- Body of a steered wheel on a hand-pushed drum lift. Two wheels sit side by side on one fixed axle.
- Datum: the wheel's inner face, towards the truck's middle.
- Two ball bearings, 20 × 42 × 12 mm, carry it. They occupy 0 to 12 mm and 32 to 44 mm from the datum.
- A dust cap closes the outer end, at 50 mm. It has a 41.9 mm spigot with a 42.8 mm snap ridge, 2.6 to 4.3 mm below the outer face.
- A polyurethane tread 8 mm thick and 50 mm wide is moulded on and brings the wheel to 180 mm across.
- Load: 1.5 kN when one wheel carries the pair's share on an uneven floor. Walking pace.
- Wet, washed-down floors.
- 800 a year.

Eight hundred a year of a round, ribbed shape pays for a pattern, so the core is sand-cast iron, painted. Only the rim, faces and bore are turned.

The tread fixes the rim at 164 mm across and 50 mm wide. The rim is 7 mm thick and joins a 62 mm hub through a 6 mm web at mid-width. The mould parts there, and both sides have 2 degrees of draft. Five ribs on each side of the web brace rim and hub; they end 5 mm below the faces, clear of the turning tool.

The seats are bored 41.98 mm for a press fit, which leaves 10 mm of iron round each bearing. The inner seat is 12 mm deep and the outer 18 mm, which leaves room for the cap. Between them the bore is 36 mm, giving each outer ring a 3 mm shoulder. A 43 mm groove, 2.5 to 4.5 mm below the outer face, takes the cap's ridge.

The part in CadQuery (millimetres):

```python
"""Wheel core."""

from math import radians, tan
import cadquery as cq

BEARING_D = 42
BEARING_W = 12
BEARING_BACK = 36
WHEEL_D = 180
WHEEL_W = 50
TREAD = 8
HUB_D, RIM, WEB, RIBS, RIB_H, DRAFT, OUTER_SEAT = 62, 7, 6, 5, 20, 2, 18
CAP_GROOVE, CAP_SLOT, CAP_DEPTH = 43, 2, 4.5  # the hub cap snaps in here


def bore(d, start, end):
    return cq.Workplane("XY", origin=(0, 0, start)).circle(d / 2).extrude(end - start)


def at_rib_foot(edge):
    """True for the edges where a rib meets the hub, the web or the rim."""
    height = abs(edge.Center().z - mid)
    if edge.geomType() == "CIRCLE":
        return abs(height - RIB_H) < 0.01
    if edge.geomType() == "LINE" or edge.Length() > RIB_H:
        return abs(height - WEB / 2) < 0.01
    return True


mid, rim = WHEEL_W / 2, WHEEL_D / 2 - TREAD
lean = (mid - WEB / 2) * tan(radians(DRAFT))
side = [
    (HUB_D / 2, 0),
    (HUB_D / 2 + lean, mid - WEB / 2),
    (rim - RIM - lean, mid - WEB / 2),
    (rim - RIM, 0),
    (rim, 0),
]
profile = (
    cq.Sketch()
    .polygon([(0, 0)] + side + [(x, WHEEL_W - z) for x, z in reversed(side)] + [(0, WHEEL_W), (0, 0)])
    .vertices(cq.selectors.BoxSelector((HUB_D / 2, mid - WEB, -1), (rim - RIM, mid + WEB, 1)))
    .fillet(4)
    .reset()
)
wheel = cq.Workplane("XZ").placeSketch(profile).revolve(360, (0, 0, 0), (0, 1, 0))

rib_l, rib_w = rim - RIM - HUB_D / 2 + WEB, WEB + 1
narrowing = 2 * RIB_H * tan(radians(DRAFT))
upper = cq.Workplane("XY").rect(rib_l, rib_w).extrude(RIB_H, taper=DRAFT)
lower = (
    cq.Workplane("XY")
    .rect(rib_l, rib_w)
    .workplane(offset=-RIB_H)
    .rect(rib_l - narrowing, rib_w - narrowing)
    .loft()
)
rib = upper.union(lower)
ribs = (
    cq.Workplane("XY", origin=(0, 0, mid))
    .polarArray((rim - RIM + HUB_D / 2) / 2, 0, 360, RIBS)
    .eachpoint(rib.val(), useLocalCoordinates=True)
)

result = (
    wheel.union(ribs)
    .edges()
    .filter(at_rib_foot)
    .fillet(2)
    .cut(bore(BEARING_BACK, 0, WHEEL_W))
    .cut(bore(BEARING_D - 0.02, 0, BEARING_W))
    .cut(bore(BEARING_D - 0.02, WHEEL_W - OUTER_SEAT, WHEEL_W))
    .cut(bore(CAP_GROOVE, WHEEL_W - CAP_DEPTH, WHEEL_W - CAP_DEPTH + CAP_SLOT))
)
```
